- **Purpose:** hold the leaning upper part of a sheet-steel blade on a flat, level ring, in a sculpture with fifteen such blades at 24° spacing.
- **Datum:** the ring's axis and top face; x points outward at the station.
- **Ring:** its band runs from x = 62 to 77 mm, with M4 tapped holes at (69.5, −1) and (69.5, 14) mm.
- **Blade:** 2.5 mm thick, leaning 31° from upright with its top toward +y. Seen from above, it runs outward at 22.5° to x, toward +y.
- **Notch:** the blade's inner edge has a notch 5 mm high and 8 mm deep. It ends at (99, 23) mm, with its middle 2 mm above the ring.
- **Load:** 4.5 N m in the plane of the ring's top.
- **Conditions:** indoors; the blade gets its fired enamel after this part is on it. This part and the ring meet roughened, degreased and dry, without glass, oil or wax.
- **Limits:** no dies; the parts at neighbouring stations must not touch.
- **Quantity:** 15 a year.

The ring is level and the blade leans, so one end of this part must be turned by 31° against the other. Milling that from solid would waste work. A flat T is laser-cut from 4 mm S235, welded square to the blade, and its neck is then twisted cold.

The neck is 13 mm wide and twists over 12 mm. Its edges move 6.5 × 0.54 = 3.5 mm sideways, so they stretch by about 4% on average and 9% where the twist is steepest, which mild steel takes.

Two prongs, each 5 mm wide, straddle the blade. The slot is 17 mm long and 3 mm wide, with 0.25 mm of play on each side of the sheet for the weld to close. The 4 mm plate has 0.5 mm above and below it in the notch.

The foot is 26 by 15 mm and clears the next one by about 1 mm. Its 4.5 mm holes are 15 mm apart, so 4.5 N m loads each screw with 300 N. At 3.2 kN of clamping and a friction of 0.2, a screw holds 640 N.

CAD program (FreeCAD, mm):

```python
"""Upper fork. A flat foot for two screws, and prongs that the twisted neck sets square to the leaning web.

The origin is the root of the slot, at the middle of the plate's thickness, and x runs along the prongs.
From the ring's axis and top face, that is (99, 23, 2), with x turned 22.5 degrees toward +y.
"""

import math

import FreeCAD as App
import Part
from FreeCAD import Vector

SHEET = 2.5
EDGE_RADIUS = 1
EDGE_BREAK = 0.5  # all rims are rounded, as enamel draws back from a sharp edge
LEAN = 31  # of the web from upright, and so the twist of the upper fork
PLATE = 4
TIP_RADIUS = 2.5
BLEND_RADIUS = 2
SLOT_PLAY = 0.25  # on each side of the sheet
FORK_SLOT = SHEET + 2 * SLOT_PLAY
FORK_LEAD = 0.5  # lead-in at the slot's mouth
UPPER_RING_IN, UPPER_RING_OUT = 62, 77  # from the axis to the flats
UPPER_HOLES = [((UPPER_RING_IN + UPPER_RING_OUT) / 2, y) for y in (-1, 14)]
FOOT_FROM, FOOT_TO = -6.5, 19.5
UPPER_ROOT = (99, 23)  # where the fork's slot and the blade's notch meet
UPPER_HEADING = 22.5
NECK_WIDTH = 13
TWIST_FROM, TWIST_TO, PRONG_END = -21, -9, 17  # along the fork, from the root
CLEARANCE_D = 4.5

FORK_AXIS = App.Placement(Vector(*UPPER_ROOT, 0), App.Rotation(Vector(0, 0, 1), UPPER_HEADING))


def rounded_outline(corners):
    """A closed wire through corners, each given as a point and its radius, 0 for a sharp one."""
    edges, stops = [], []
    for i, (point, radius) in enumerate(corners):
        if not radius:
            stops.append((point, None, point))
            continue
        back = (corners[i - 1][0] - point).normalize()
        ahead = (corners[(i + 1) % len(corners)][0] - point).normalize()
        half = back.getAngle(ahead) / 2
        reach = radius / math.tan(half)
        middle = point + (back + ahead).normalize() * (radius / math.sin(half) - radius)
        stops.append((point + back * reach, middle, point + ahead * reach))
    for i, (start, middle, end) in enumerate(stops):
        edges.append(Part.LineSegment(stops[i - 1][2], start).toShape())
        if middle is not None:
            edges.append(Part.Arc(start, middle, end).toShape())
    return Part.Wire(edges)


def rounded_plate(outline, thickness):
    """A cut flat as a solid on z = 0, with its rim rounded."""
    plate = Part.Face(outline).extrude(Vector(0, 0, thickness))
    return plate.makeFillet(EDGE_BREAK, [e for e in plate.Edges if e.BoundBox.ZLength < 1e-3])


def slit(end):
    """The corners of a fork's slot, from its root to the prongs' end, with a lead-in at its mouth."""
    half = FORK_SLOT / 2
    side = [(0, half, SLOT_PLAY), (end - 2 * FORK_LEAD, half, 0), (end, half + FORK_LEAD, 0)]
    around = [(x, -y, radius) for x, y, radius in side[::-1]] + side
    return [(Vector(x, y, 0), radius) for x, y, radius in around]


def crossing(a, b, y):
    """The point at height y on the line through a and b."""
    return a + (b - a) * ((y - a.y) / (b.y - a.y))


def upper_fork_flat():
    """The upper fork's outline as it is cut, about the root of its slot: a foot, a neck and two prongs."""
    to_fork = FORK_AXIS.inverse()
    in_from, out_from, out_to, in_to = [
        to_fork.multVec(Vector(x, y, 0))
        for x, y in (
            (UPPER_RING_IN, FOOT_FROM),
            (UPPER_RING_OUT, FOOT_FROM),
            (UPPER_RING_OUT, FOOT_TO),
            (UPPER_RING_IN, FOOT_TO),
        )
    ]
    half = NECK_WIDTH / 2
    return rounded_outline(
        [
            (in_from, EDGE_RADIUS),
            (out_from, EDGE_RADIUS),
            (crossing(out_from, out_to, -half), BLEND_RADIUS),
            (Vector(PRONG_END, -half, 0), TIP_RADIUS),
            *slit(PRONG_END),
            (Vector(PRONG_END, half, 0), TIP_RADIUS),
            (crossing(in_to, out_to, half), BLEND_RADIUS),
            (in_to, EDGE_RADIUS),
        ]
    )


steps = 8

plate = rounded_plate(upper_fork_flat(), PLATE)
for x, y in UPPER_HOLES:
    hole = FORK_AXIS.inverse().multVec(Vector(x, y, 0))
    plate = plate.cut(Part.makeCylinder(CLEARANCE_D / 2, PLATE + 2, hole - Vector(0, 0, 1)))
plate.translate(Vector(0, 0, -PLATE / 2))

foot = plate.common(Part.makeBox(100, 100, 100, Vector(TWIST_FROM - 100, -50, -50)))
prongs = plate.common(Part.makeBox(100, 100, 100, Vector(TWIST_TO, -50, -50)))

# The twist sets in and dies away gently.
sections = []
for share in (i / steps for i in range(steps + 1)):
    x = TWIST_FROM + share * (TWIST_TO - TWIST_FROM)
    section = rounded_outline(
        [
            (Vector(x, side * NECK_WIDTH / 2, up * PLATE / 2), EDGE_BREAK)
            for side, up in ((-1, -1), (1, -1), (1, 1), (-1, 1))
        ]
    )
    section.rotate(Vector(0, 0, 0), Vector(1, 0, 0), -LEAN * share**2 * (3 - 2 * share))
    sections.append(section)
neck = Part.makeLoft(sections, True, False, False, 8)

prongs.rotate(Vector(0, 0, 0), Vector(1, 0, 0), -LEAN)
fork = foot.fuse(neck).fuse(prongs).removeSplitter()

result = fork
Part.show(result)
```
